A small seated robot has its knee and ankle servos side by side in one lower-leg frame. This part is the frame's outer wall and carries both servos. Datum: the knee shaft, x down the leg, y forward.

- Servo shafts at x = 0 and x = 145, both at y = 0.
- Each case is 40.7 x 20.5 mm, long side along y and centred at y = 10. It passes through the wall until its lugs rest outside. Lug holes are at y = -14.75 and 34.75.
- A lead with a 5.2 mm wide grommet leaves each case's rear end and must pass with it.
- Cross walls, up to 3.2 mm thick, meet the part at the same y positions. Their tabs are 20 mm wide, with a 4-40 screw through each.
- A shin plate 88 mm long lies against the front edge at y = 30, centred at x = 72.5. It has a slot of 60.3 x 3.3 mm with a 4-40 screw in its middle.
- Each servo stalls at 1.2 N m.
- 10 needed yearly.

One plate carrying both servos fixes the 145 mm between the shafts in a single cut, with no joint to work loose. It is 3 mm acrylic, laser-cut, to suit the shin plate's slot.

Each servo gets a window of 41.2 x 21 mm with a notch at the rear for its lead. Slots of 20.3 x 3.3 mm lie under the lug holes, so one screw ties lug, plate and cross wall.

Round the servos the plate is 60 mm deep. Between them the front edge steps back to y = 30, where a 60 mm tab and a T-slot take the shin plate. The rear edge is hollowed to a 60 mm radius, which leaves 40 mm at mid-length.

The T-slot's channel cuts that to 30.3 mm. If this wall took a whole stall torque alone, the stress there would be 1200 / (3 x 30.3²/6) = 2.6 MPa, so the waist can stay slim.

The model, in FreeCAD:

```python
"""Shank outer. X runs from the knee to the ankle; both servos stand across the leg."""

import math
import FreeCAD as App
import Part
from FreeCAD import Vector

T, T_TOL = 3.0, 0.2  # acrylic sheet; each sheet is gauged, and only 2.8 to 3.2 is cut
SLOT_PLAY = T_TOL + 0.1
SLOT = T + SLOT_PLAY
TAB, TAB_OUT = 20, T - T_TOL - 0.1  # a tab ends under the face of the thinnest sheet, so that the washer bears on the plate
LEAD_IN = 0.5
POCKET_W, POCKET_L, RELIEF_R = 6.6, 2.8, 0.6  # holds the nut's flats; the face that the nut bears on ends in round reliefs
NUT_IN = 4  # from a tab's root to its nut
CHANNEL_W, CHANNEL_L = 3.2, 9.7  # ends 0.6 or more past its screw's tip
SHAFT_OFF = 10  # shaft to the middle of the case
LUG_PITCH = 49.5
NEAR, FAR = SHAFT_OFF - LUG_PITCH / 2, SHAFT_OFF + LUG_PITCH / 2
WINDOW = (41.2, 21)
NOTCH_W, NOTCH_R, NOTCH_L = 6.2, 2, 5.2  # at a window's end, under the lug: grommet and lead pass here
PLATE_L = 60
PLATE_W = 30
SHANK = 145
SHIN_Y = 30
SHIN_L = 88
SHIN_TAB = 60


def prism(edges):
    """The sheet's thickness of a closed outline."""
    return Part.Face(Part.Wire(edges)).extrude(Vector(0, 0, T))


def belt(*circles):
    """The plate inside a belt laid anticlockwise round circles (x, y, r); r = 0 is a sharp corner, r < 0 a hollow."""
    following = circles[1:] + circles[:1]
    runs = []
    for (x0, y0, r0), (x1, y1, r1) in zip(circles, following):
        step = Vector(x1 - x0, y1 - y0, 0)
        angle = math.atan2(step.y, step.x) - math.acos((r0 - r1) / step.Length)
        out = Vector(math.cos(angle), math.sin(angle), 0)
        runs.append((Vector(x0, y0, 0) + out * r0, Vector(x1, y1, 0) + out * r1, out))
    edges = []
    for (start, end, out), (next_start, _, next_out), (x, y, r) in zip(runs, runs[1:] + runs[:1], following):
        edges.append(Part.LineSegment(start, end).toShape())
        if r:
            middle = Vector(x, y, 0) + (out + next_out).normalize() * r
            edges.append(Part.Arc(end, middle, next_start).toShape())
    return prism(edges)


def rectangle(x, y, length, width, r=0):
    """A rectangle about x, y, with corners of radius r."""
    dx, dy = length / 2 - r, width / 2 - r
    return belt((x - dx, y - dy, r), (x + dx, y - dy, r), (x + dx, y + dy, r), (x - dx, y + dy, r))


def nut_pocket(x, y):
    """The pocket for a nut that bears on the face at y, with its reliefs."""
    left, right = x - POCKET_W / 2, x + POCKET_W / 2
    a = Vector(left, y, 0)
    b = Vector(left, y - 2 * RELIEF_R, 0)
    c = Vector(left, y - POCKET_L, 0)
    d = Vector(right, y - POCKET_L, 0)
    e = Vector(right, y - 2 * RELIEF_R, 0)
    f = Vector(right, y, 0)
    return prism([
        Part.Arc(a, Vector(left - RELIEF_R, y - RELIEF_R, 0), b).toShape(),
        Part.LineSegment(b, c).toShape(),
        Part.LineSegment(c, d).toShape(),
        Part.LineSegment(d, e).toShape(),
        Part.Arc(e, Vector(right + RELIEF_R, y - RELIEF_R, 0), f).toShape(),
        Part.LineSegment(f, a).toShape(),
    ])


def servo_window(x):
    """The window of a servo whose shaft is at x, 0, and the notch for its lead."""
    end = SHAFT_OFF - WINDOW[0] / 2
    return [
        rectangle(x, SHAFT_OFF, WINDOW[1], WINDOW[0], 0.5),
        belt((x - NOTCH_W / 2, end + 1, 0), (x, end - NOTCH_L + NOTCH_R, NOTCH_R), (x + NOTCH_W / 2, end + 1, 0)),
    ]


def servo_seat(x):
    """Slots for two spacers under a servo's lugs, and its window."""
    return [rectangle(x, y, TAB + SLOT_PLAY, SLOT) for y in (NEAR, FAR)] + servo_window(x)


back, front, half = SHAFT_OFF - PLATE_L / 2, SHAFT_OFF + PLATE_L / 2, PLATE_W / 2
ledge = (SHANK - SHIN_L) / 2 - 1
plate = belt((4 - half, back + 4, 4), (half, back + 8, 8), (SHANK / 2, back - 50, -60), (SHANK - half, back + 8, 8),
             (SHANK + half - 4, back + 4, 4), (SHANK + half - 3, front - 3, 3), (SHANK - half + 2, front - 3, 3), (SHANK - ledge, SHIN_Y, 0),
             (ledge, SHIN_Y, 0), (half - 2, front - 3, 3), (3 - half, front - 3, 3))

# the shin's tab, with the channel for its screw and the pocket for its nut
mid, side, tip = SHANK / 2, SHIN_TAB / 2, SHIN_Y + TAB_OUT
shin_tab = belt((mid - side, SHIN_Y - TAB_OUT, 0), (mid + side, SHIN_Y - TAB_OUT, 0),
                (mid + side, tip - LEAD_IN, 0), (mid + side - LEAD_IN, tip, 0),
                (mid - side + LEAD_IN, tip, 0), (mid - side, tip - LEAD_IN, 0))
plate = plate.fuse(shin_tab).removeSplitter()

channel = rectangle(mid, SHIN_Y + (2 * T - CHANNEL_L) / 2, CHANNEL_W, 2 * T + CHANNEL_L, 0.5)  # its round corners start no crack
cuts = [channel, nut_pocket(mid, SHIN_Y - NUT_IN)]
for x in (0, SHANK):
    cuts += servo_seat(x)
for tool in cuts:
    plate = plate.cut(tool)

result = plate.removeSplitter()
Part.show(result)
```
